The last gear stage of a welding robot turns the torch, so play in it shows at the wire. This part takes the drive from a bevel wheel to the output gear.

Zero: the gear-side face of the first bearing; plus is toward the bevel wheel.
- Output gear: 75 teeth, module 1, 20°, profile shift -0.3, axis 45 mm away, teeth from -17 to -4.
- Bearings 10 × 22 × 6 at 0 to 6 and 26.5 to 32.5, with a spacer between. Inner rings are 13.8 mm across.
- A circlip in front of the first bearing leaves 14.8 mm free.
- Bevel wheel: 10 mm bore, 3 mm keyway, from 33 to 48, clamped by a washer and an M4 end screw. A shim, 0.5 mm as drawn, lies between it and the second bearing's inner ring.
- Peak torque 6.5 N m, at 525 rpm.
- Play between the teeth: 0.04 mm.
- Output: 400 a year.

A 45 mm centre distance with 75 teeth leaves 15 for the pinion. At 20° so few teeth would be undercut, so they get a shift of +0.3, which also matches the wheel's -0.3. The tip circle is 17.6 mm.

Its root circle is only 13.1 mm. A separate pinion on a 10 mm shaft would have 1.5 mm of wall left for a keyway, so teeth and shaft are one piece.

The teeth carry 6.5 / 0.0075 = 870 N over 11.5 mm, about 200 MPa at their root. That asks for 16MnCr5 with a hardened case. The journal is ground true to the teeth afterwards, because run-out would use up the 0.04 mm of play. Each gear's teeth are cut 0.02 mm thin.

A 13 mm neck passes the circlip and rests on the inner ring. At this shoulder the shaft bends with about 90 MPa. The far end has a closed keyway 10 mm long and an M4 thread, and stops 0.5 mm short of the washer, so the screw clamps the whole stack.

The part in build123d (millimetres):

```python
"""Pinion shaft of J6, the robot's last joint. It is drawn about z, with plus toward the bevel wheel; the brief's zero is at z = -59."""

import math
from collections import namedtuple
from build123d import *

STOCK = 2.5
K5 = 0.01
PITCH = {3: 0.5, 4: 0.7, 5: 0.8, 6: 1, 8: 1.25, 10: 1.5, 12: 1.75, 16: 2}
TAP_DRILL = {3: 2.5, 4: 3.3, 5: 4.2, 6: 5, 8: 6.8, 10: 8.5, 12: 10.2}
DRILL_POINT = 0.18  # length of a 140 degree point, in diameters
REAM_STOCK, REAM_RUN_OUT = 0.2, 1  # the drill before a reamer is so much smaller, and in a blind hole so much deeper
X, Y, Z = Vector(1, 0, 0), Vector(0, 1, 0), Vector(0, 0, 1)
CUT = Mode.SUBTRACT


def point(up, level, u=0, v=0):
    """A point on a face square to an axis: u and v are y and z on an x face, x and z on a y face, x and y on a z face."""
    return Vector(level, u, v) if up.X else Vector(u, level, v) if up.Y else Vector(u, v, level)


def points(up, level, places):
    return [point(up, level, u, v) for u, v in places]


def seat(at, up):
    return Plane(origin=at, x_dir=Y if up.X else X, z_dir=up)


def polar(radius, angle, u=0, v=0):
    return u + radius * math.cos(math.radians(angle)), v + radius * math.sin(math.radians(angle))


def rounded(u0, u1, v0, v1, r=0):
    return [(u0, v0, r), (u1, v0, r), (u1, v1, r), (u0, v1, r)]


def outline(up, level, corners):
    """A sketch of straight sides through corners (u, v, radius)."""
    tips = [point(up, level, u, v) for u, v, _ in corners]
    bends = []
    for before, tip, after, (_, _, r) in zip(tips[-1:] + tips[:-1], tips, tips[1:] + tips[:1], corners):
        a, b = (before - tip).normalized(), (after - tip).normalized()
        half = math.acos(a.dot(b)) / 2
        bends.append((tip + a * (r / math.tan(half)), tip + (a + b).normalized() * (r / math.sin(half) - r), tip + b * (r / math.tan(half))))
    edges = []
    for (start, middle, end), following in zip(bends, bends[1:] + bends[:1]):
        if (end - start).length > 1e-6:
            edges.append(Edge.make_three_point_arc(start, middle, end))
        if (following[0] - end).length > 1e-6:
            edges.append(Edge.make_line(end, following[0]))
    return Face(Wire(edges))


def rise(length, angle=1):
    return abs(length) * math.tan(math.radians(angle))


def turned(profile, where=Plane.XY, mode=Mode.ADD):
    """Revolves a profile of (diameter, level) or (diameter, level, chamfer) corners."""
    return revolve(Face(Wire.make_polygon([where.from_local_coords((d / 2, 0, z)) for d, z in contour(profile)])), Axis(where.origin, where.z_dir), mode=mode)


def contour(profile):
    corners = []
    for before, (d, z, *edge), after in zip(profile[-1:] + profile[:-1], profile, profile[1:] + profile[:1]):
        for other in (before, after) if edge else ():
            share = edge[0] / math.hypot((other[0] - d) / 2, other[1] - z)
            corners.append((d + (other[0] - d) * share, z + (other[1] - z) * share))
        corners += [] if edge else [(d, z)]
    return corners


Facing = namedtuple("Facing", "name up level corners high", defaults=[STOCK + 1])
RingFace = namedtuple("RingFace", "name up level d inner at high", defaults=[0, (0, 0), STOCK + 1])
Pocket = namedtuple("Pocket", "name up level corners high")
Bore = namedtuple("Bore", "name up level d depth cored lead at above slope", defaults=[0, 0, (0, 0), 0, 45])  # the lead-in's depth, and its slope to the axis
Groove = namedtuple("Groove", "name up level d width bore at", defaults=[(0, 0)])
Tapped = namedtuple("Tapped", "name up level places size depth through pitch run_out", defaults=[False, None, 2.5])  # run_out: pitches by which the drill goes deeper than the tap
Drilled = namedtuple("Drilled", "name up level places d depth kind", defaults=["through"])  # through, flat, blind, reamed, blind reamed
Slot = namedtuple("Slot", "name up level ends width high")  # ends: the centres of its round ends


def drill_depth(holes):
    return holes.depth + holes.run_out * (holes.pitch or PITCH[holes.size])


def core_drill(holes):
    return holes.size - holes.pitch if holes.pitch else TAP_DRILL[holes.size]


def section(f):
    """Half section of a round feature, from its face down."""
    if isinstance(f, RingFace):
        return [(f.inner, 0), (f.d, 0), (f.d, f.high), (f.inner, f.high)]
    if isinstance(f, Groove):
        return [(0, 0), (f.d, 0), (f.d, f.width), (0, f.width)]
    if isinstance(f, Bore):
        mouth = [(f.d, -f.lead), (f.d + 2 * rise(f.lead, f.slope), 0)] if f.lead else [(f.d, f.above)]
        return [(0, -f.depth), (f.d, -f.depth), *mouth, (0, mouth[-1][1])]
    if isinstance(f, Tapped) and not f.through:
        d, deep = core_drill(f), drill_depth(f)
        return [(0, -deep - DRILL_POINT * d), (d, -deep), (d, -f.depth), (f.size, -f.depth), (f.size, 1), (0, 1)]
    if isinstance(f, Drilled) and f.kind == "blind":
        return [(0, -f.depth - DRILL_POINT * f.d), (f.d, -f.depth), (f.d, 1), (0, 1)]
    if isinstance(f, Drilled) and f.kind == "blind reamed":
        d, deep = f.d - REAM_STOCK, f.depth + REAM_RUN_OUT
        return [(0, -deep - DRILL_POINT * d), (d, -deep), (d, -f.depth), (f.d, -f.depth), (f.d, 1), (0, 1)]
    d = f.size if isinstance(f, Tapped) else f.d
    deep = f.depth + (0 if isinstance(f, Drilled) and f.kind == "flat" else 0.5)
    return [(0, -deep), (d, -deep), (d, 1), (0, 1)]


def machine(features):
    """Cuts a list of machined features."""
    cutters = []
    for f in features:
        if isinstance(f, (Facing, Pocket)):
            cutters.append(extrude(outline(f.up, f.level, f.corners), amount=f.high, dir=f.up, mode=Mode.PRIVATE))
        elif isinstance(f, Slot):
            ((u0, v0), (u1, v1)), r = sorted(f.ends), f.width / 2
            cutters.append(extrude(outline(f.up, f.level, rounded(u0 - r, u1 + r, v0 - r, v1 + r, r)), amount=f.high, dir=f.up, mode=Mode.PRIVATE))
        else:
            places = f.places if isinstance(f, (Tapped, Drilled)) else [f.at]
            cutters += [turned(section(f), seat(at, f.up), Mode.PRIVATE) for at in points(f.up, f.level, places)]
    add(cutters, mode=CUT)


J6_MODULE = 1
J6_PINION_TEETH = 15
J6_SHIFT = 0.3
PINION_BEARING, PINION_BEARINGS_X = (10, 22, 6), (-59, -32.5)  # 6900
PRESSURE_ANGLE = 20
BACKLASH = 0.06
J6_BACKLASH = 0.02
Gear = namedtuple("Gear", "module teeth start end shift backlash", defaults=[0, BACKLASH])


def tip_d(gear):
    return gear.module * (gear.teeth + 2 + 2 * gear.shift)


def half_tooth(module, teeth, radius, shift, backlash):
    """Half the angle that an involute tooth takes at a radius."""
    pressure = math.radians(PRESSURE_ANGLE)
    here = math.acos(min(module * teeth / 2 * math.cos(pressure) / radius, 1))
    thick = module * (math.pi / 2 + 2 * shift * math.tan(pressure)) - backlash
    return math.degrees(thick / (module * teeth) + math.tan(pressure) - pressure - math.tan(here) + here)


def cut_teeth(gear):
    """Cuts the gaps; a tooth stands on +x."""
    root, tip = tip_d(gear) / 2 - 2.25 * gear.module, tip_d(gear) / 2 + 0.1
    start = max(root, gear.module * gear.teeth / 2 * math.cos(math.radians(PRESSURE_ANGLE)))
    flank = [(r, half_tooth(gear.module, gear.teeth, r, gear.shift, gear.backlash)) for r in (root, start, (start + tip) / 2, tip)]
    left, right = [[Vector(*polar(r, 180 / gear.teeth + side * (180 / gear.teeth - a)), gear.start) for r, a in flank] for side in (1, -1)]
    edges = [Edge.make_three_point_arc(*left[1:]), Edge.make_three_point_arc(*right[1:]), Edge.make_line(left[0], right[0]),
             *Wire.make_polygon([left[3], left[3] * 1.02 - Z * (0.02 * gear.start), right[3] * 1.02 - Z * (0.02 * gear.start), right[3]], close=False).edges()]
    if start > root:
        edges += [Edge.make_line(*left[:2]), Edge.make_line(*right[:2])]
    gap = extrude(Face(Wire(edges)), amount=gear.end - gear.start, dir=Z, mode=Mode.PRIVATE)
    with PolarLocations(0, gear.teeth):
        add(gap, mode=CUT)


J6_PINION = Gear(J6_MODULE, J6_PINION_TEETH, -74.5, -62.5, J6_SHIFT, J6_BACKLASH)
Key = namedtuple("Key", "width length floor at")  # DIN 6885 A: its keyway's floor from the shaft's axis, and its middle along it
WHEEL_KEY = Key(3, 10, 3.2, -17.5)
WHEEL_WASHER_X = -11
PINION_SHAFT_END = WHEEL_WASHER_X - 0.5
J6_PINION_BLANK = [(0, J6_PINION.start), (tip_d(J6_PINION), J6_PINION.start, 0.3), (tip_d(J6_PINION), J6_PINION.end, 0.3), (13, J6_PINION.end),
                   (13, PINION_BEARINGS_X[0]), (PINION_BEARING[0] + K5, PINION_BEARINGS_X[0]), (PINION_BEARING[0] + K5, PINION_SHAFT_END, 0.5), (0, PINION_SHAFT_END)]


def key_seat(key):
    reach = (key.length - key.width) / 2
    return Slot("keyway", X, key.floor, [(0, key.at - reach), (0, key.at + reach)], key.width, key.width)


J6_PINION_CUTS = [key_seat(WHEEL_KEY), Tapped("end screw", Z, PINION_SHAFT_END, [(0, 0)], 4, 8)]

with BuildPart() as shaft:
    turned(J6_PINION_BLANK)
    cut_teeth(J6_PINION)
    machine(J6_PINION_CUTS)

result = shaft.part
```
